This part is the foot of a free-standing desk-top robot of 1.1 kg with fast-moving arms. Datum: centre of the underside, x sideways, y to the back, z up.

- It carries a rectangular column, 71 x 44 mm outside and 66.2 x 39.2 inside. Four 9 mm square posts in the column's corners have M3 threads in their feet, at x ±29.5, y ±16. The column must not shift.
- Inside the column it carries a circuit board with 3.2 mm holes at x ±19, y 0, screwed from above. The board's solder pins need 4 mm below it.
- It stands on four stick-on rubber pads, 10 mm across, with a friction of about 0.8.
- The robot must withstand 0.8 N m of tipping fore and aft and 0.6 N m of twist, without ballast.
- A hand may press 100 N down through the column.
- Footprint: 250 x 250 mm at most.
- One is needed a year, for indoor use.

Without ballast, only the spread of the pads resists tipping. A plate of 218 x 200 mm lets them sit 9 mm in from the edges, at x ±100, y ±91. That gives 1.1 x 9.81 x 0.091 = 0.98 N m fore and aft, and about 1.2 N m against twist.

It is a PLA print, made flat, with light infill to keep the robot near 1.1 kg. At 7 mm thick and taken as solid, 100 N in the middle of a 182 mm span gives about 3 MPa. The rim slopes down to 2 mm.

Two ribs, 3 mm high, fit inside the column's front and back walls and between its posts, with 0.2 mm of play. They locate it while four countersunk screws come up from below. Two standoffs lift the board by 5 mm. Their 6.5 mm deep holes for M3 inserts run on into the plate.

The model, in build123d:

```python
"""Base."""

from build123d import *

PLAY = 0.2  # a side, where one print pushes into another
LEAD = 0.5  # lead-in chamfer
WALL = 2.4
BOSS_D = 9
M3_CLEAR = 3.4
SINK_D = 6.72
INSERT_D = 4
INSERT_HOLE = 6.5
INSERT_LEAD = 0.3
BASE_W, BASE_D, BASE_T, BASE_R = 218, 200, 7, 16
RIM_FALL, RIM_W, RIM_BLEND = 5, 10, 20
SPIGOT_H = 3
COLUMN_D = 44
BORE_D = COLUMN_D - 2 * WALL
CORNER_X, CORNER_Y = 29.5, 16  # screw posts
STANDOFF_H = 5
POWER_HOLES = [(-19, 0), (19, 0)]
UNDER = (Align.CENTER, Align.CENTER, Align.MAX)
DOWN = (0, 0, -1)
BACK = (0, 1, 0)
PLUS_X = (1, 0, 0)
SIDES = (-1, 1)


def facing(point, way):
    """A place on a face whose z points out of that face."""
    return Plane(point, x_dir=BACK if way[0] else PLUS_X, z_dir=way).location


CORNERS = [(a * CORNER_X, b * CORNER_Y) for a in SIDES for b in SIDES]
BASE_SCREWS = [facing((x, y, 0), DOWN) for x, y in CORNERS]
BASE_INSERTS = [Pos(x, y, BASE_T + STANDOFF_H) for x, y in POWER_HOLES]


def bore(spots, d, depth, lead=0.0):
    """Holes that go in from the faces at spots, with a chamfer at the mouth."""
    with Locations(*spots):
        Cylinder(d / 2, depth, align=UNDER, mode=Mode.SUBTRACT)
        if lead:
            Cone(d / 2, d / 2 + lead, lead, align=UNDER, mode=Mode.SUBTRACT)


def insert_holes(spots, depth=INSERT_HOLE):
    bore(spots, INSERT_D, depth, INSERT_LEAD)


def sunk_holes(spots, depth, d=M3_CLEAR):
    bore(spots, d, depth, (SINK_D - d) / 2)


with BuildPart() as base:
    with BuildSketch():
        RectangleRounded(BASE_W, BASE_D, BASE_R)
    extrude(amount=BASE_T)
    top = base.faces().sort_by(Axis.Z)[-1]
    chamfer(top.edges(), RIM_W, RIM_FALL, reference=top)
    fillet(base.edges().group_by(Axis.Z)[-1], RIM_BLEND)
    chamfer(base.edges().group_by(Axis.Z)[0], LEAD)
    # two ribs that locate the column between its screw posts
    with BuildSketch(Plane.XY.offset(BASE_T)):
        with GridLocations(0, BORE_D - 2 * PLAY - WALL, 1, 2):
            Rectangle(2 * (CORNER_X - BOSS_D / 2 - PLAY), WALL)
    extrude(amount=SPIGOT_H)
    chamfer(base.edges().group_by(Axis.Z)[-1], LEAD)
    # standoffs of the power board
    with Locations(*BASE_INSERTS):
        Cylinder(BOSS_D / 2 - LEAD, STANDOFF_H, align=UNDER)
    insert_holes(BASE_INSERTS)
    sunk_holes(BASE_SCREWS, BASE_T)

result = base.part
```
